A patrol robot's battery slides in through a hatch and plugs itself into a dock. Something must steer it there blind and hold it still on rough ground.

- Pack: 180 wide, 85 high, 250 long, 5 kg, its edges rounded to a radius of 4. It slides on the floor.
- Dock: its face is the datum. Its contacts float by 2 mm and must never take the pack's jolts.
- Floor: flat; M5 screws come up from below at 105 each side of the centreline, 32 and 152 from the dock's face.
- Hatch opening: 186 wide, from 1 below the floor's surface to 91 above it, in a wall 248 from the dock's face. The pack may enter anywhere within it.
- Jolts: three times the pack's weight, 150 N, sideways or upward.
- Dry, inside a closed body.
- 60 a year.

The guide is a hat-shaped channel of 2 mm 5052 sheet, cut and bent. The floor is its fourth side, so it needs no base.

Inside it measures 181 × 85.5 mm. That leaves the pack 0.5 mm at each side and above, well within the contacts' 2 mm float, so the channel meets every jolt before the contacts do.

The pack can arrive off-centre by as much as the hatch allows. Three lips at the mouth flare by 30° and open the channel by 8 mm a side, to 197 mm wide and 93.5 mm high. Both exceed the opening's reach, so the pack can't catch on an edge. The lips stop 14 mm short of the corners, which lets each bend freely.

The channel is 170 mm long and guides most of the pack. Its feet carry four pressed-in M5 nuts, so the screws can be driven from below with nobody holding a nut inside.

The model, in CadQuery:

```python
"""Battery guide. The floor's surface is z = 0; y = 0 is the channel's middle, 92 from the dock's face, and the mouth faces +y."""

from math import cos, radians, sin
import cadquery as cq

SKIN, PLATE = 2, 3  # sheet thicknesses
BEND_R = {SKIN: 2, PLATE: 4}
CLINCH_HOLE = {4: 5.4, 5: 6.4}
BATTERY = (180, 250, 85)
BATTERY_PLAY = 0.5
GUIDE_W = 228
GUIDE_L = 170
FLARE_L, FLARE_ANGLE, FLARE_ROOT, FLARE_INSET = 16, 30, 6, 14
GUIDE_SCREWS = [(sx * 105, sy * 60) for sx in (1, -1) for sy in (1, -1)]


def polar(r, angle):
    return r * cos(radians(angle)), r * sin(radians(angle))


def shifted(points, by):
    return [(x + by[0], y + by[1]) for x, y in points]


def folded(path, t):
    """The section of a sheet that lies left of the path and is bent at each corner."""
    points = [cq.Vector(*p) for p in path]
    ways = [(b - a).normalized() for a, b in zip(points, points[1:])]
    normals = [cq.Vector(-w.y, w.x) for w in ways]
    others = [p + (m + n) * (t / (1 + m.dot(n))) for p, m, n in zip(points, normals[:1] + normals, normals + normals[-1:])]
    outline = points + others[::-1] + points[:1]
    section = cq.Sketch().polygon([(p.x, p.y) for p in outline])
    for k in range(1, len(points) - 1):
        outside, inside = (points[k], others[k]) if ways[k - 1].cross(ways[k]).z > 0 else (others[k], points[k])
        for corner, r in ((inside, BEND_R[t]), (outside, BEND_R[t] + t)):
            section = section.reset().vertices(cq.selectors.NearestToPointSelector(corner.toTuple())).fillet(r)
    return section.reset()


x, z = BATTERY[0] / 2 + BATTERY_PLAY, BATTERY[2] + BATTERY_PLAY
mouth, (run, flare) = GUIDE_L / 2, polar(FLARE_L, FLARE_ANGLE)
lip = [(mouth, 0), (mouth + FLARE_ROOT, 0), (mouth + FLARE_ROOT + run, flare)]

side_lips = (
    cq.Workplane("XY", origin=(0, 0, z / 2))
    .placeSketch(folded([(-x - out, y) for y, out in lip], SKIN))
    .extrude(z / 2 - FLARE_INSET, both=True)
    .mirror("YZ", union=True)
)
top_lip = (
    cq.Workplane("YZ")
    .placeSketch(folded(shifted(lip, (0, z)), SKIN))
    .extrude(x - FLARE_INSET, both=True)
)
channel = (
    cq.Workplane("XZ")
    .placeSketch(folded([(-GUIDE_W / 2, 0), (-x, 0), (-x, z), (x, z), (x, 0), (GUIDE_W / 2, 0)], SKIN))
    .extrude(mouth, both=True)
)
screw_holes = cq.Workplane("XY").pushPoints(GUIDE_SCREWS).circle(CLINCH_HOLE[5] / 2).extrude(SKIN)

result = channel.union(side_lips).union(top_lip).cut(screw_holes)
```
